We need a cage that spaces twelve 3 mm steel balls in one row of a short linear guide, and keeps them in place while the guide is being assembled. Each slide has two rows, which makes 6,000 cages a year.

The datum is the line of the ball centres. The two steel faces beside the row are 0.6 mm away on each side, and each has a groove for the balls. Above, there is 2.7 mm of height before the moving table's lip.

At one end a steel block reaches from the table's side to 0.3 mm short of the ball line, and at the other a 1.5 mm pin crosses it. With the slide fully out they stand 49.95 mm apart, and an overrun can take another 2 mm. If the cage creeps it must meet both squarely and never jam between them. It moves at up to 0.4 m/s in grease, at 0 to 60 °C. Spread the balls as far as the length allows.

The faces leave 1.2 mm, so the cage is a strip only 0.8 mm thick and 4.6 mm high. Acetal slides well in grease and bends enough for the balls to snap in.

Such a thin strip would barely catch the block, which ends 0.3 mm short of the ball line. A round spine of 2.4 mm therefore runs in the ball grooves and meets block and pin with its ends.

The overrun leaves 47.95 mm, and the cage is 46.5 mm long. Its pockets stand at 3.75 mm pitch, with 0.6 mm of plastic between them.

Each pocket is 3.15 mm wide, with mouths of 2.9 mm that hold the 3 mm ball. A full ring of lip on both faces would be an undercut in the mould. Instead each face has one lip, at opposite ends of the pocket, and each lip is open toward the far face. Both mould halves draw straight.

The part in FreeCAD (millimetres):

```python
"""Ball cage. A strip with a round spine; the staggered lips of its pockets keep the balls.

Drawn lying on its side, about the middle of the row: y runs along the line of the ball centres, x is the strip's height in the guide, and z goes across, toward the steel faces.
"""

import FreeCAD as App
import Part
from FreeCAD import Vector

BALLS = 12
BALL_PITCH = 3.75
CAGE_L, CAGE_H, CAGE_T, SPINE_D = 46.5, 4.6, 0.8, 2.4  # the spine runs in the raceways and meets pin and stop block
POCKET_D, POCKET_MOUTH = 3.15, 2.9  # the balls snap in between a lip and the wall that faces it
POCKET_LIP = POCKET_D - POCKET_MOUTH


def ball_pocket():
    """Cutter for a ball's pocket, with one lip above toward -y and one below toward +y; each lip is open to the far face, so nothing is undercut."""
    bore = Part.makeCylinder(POCKET_D / 2, 2 * SPINE_D, Vector(0, 0, -SPINE_D))
    lip = Part.makeBox(
        POCKET_D, 2 * POCKET_LIP, SPINE_D,
        Vector(-POCKET_D / 2, -POCKET_D / 2 - POCKET_LIP, 0),
    )
    lip = lip.cut(Part.makeSphere(POCKET_D / 2))
    lower_lip = lip.rotated(Vector(0, 0, 0), Vector(1, 0, 0), 180)
    return bore.cut(lip).cut(lower_lip)


strip = Part.makeBox(CAGE_H, CAGE_L, CAGE_T, Vector(-CAGE_H / 2, -CAGE_L / 2, -CAGE_T / 2))
corners = [
    e for e in strip.Edges
    if abs(e.CenterOfMass.z) < 1e-6 and abs(e.Length - CAGE_T) < 1e-6
]
strip = strip.makeFillet(0.5, corners)
spine = Part.makeCylinder(SPINE_D / 2, CAGE_L, Vector(0, -CAGE_L / 2, 0), Vector(0, 1, 0))
cage = strip.fuse(spine).removeSplitter()

pocket = ball_pocket()
for i in range(BALLS):
    y = (i - (BALLS - 1) / 2) * BALL_PITCH
    cage = cage.cut(pocket.translated(Vector(0, y, 0)))

result = cage
Part.show(result)
```
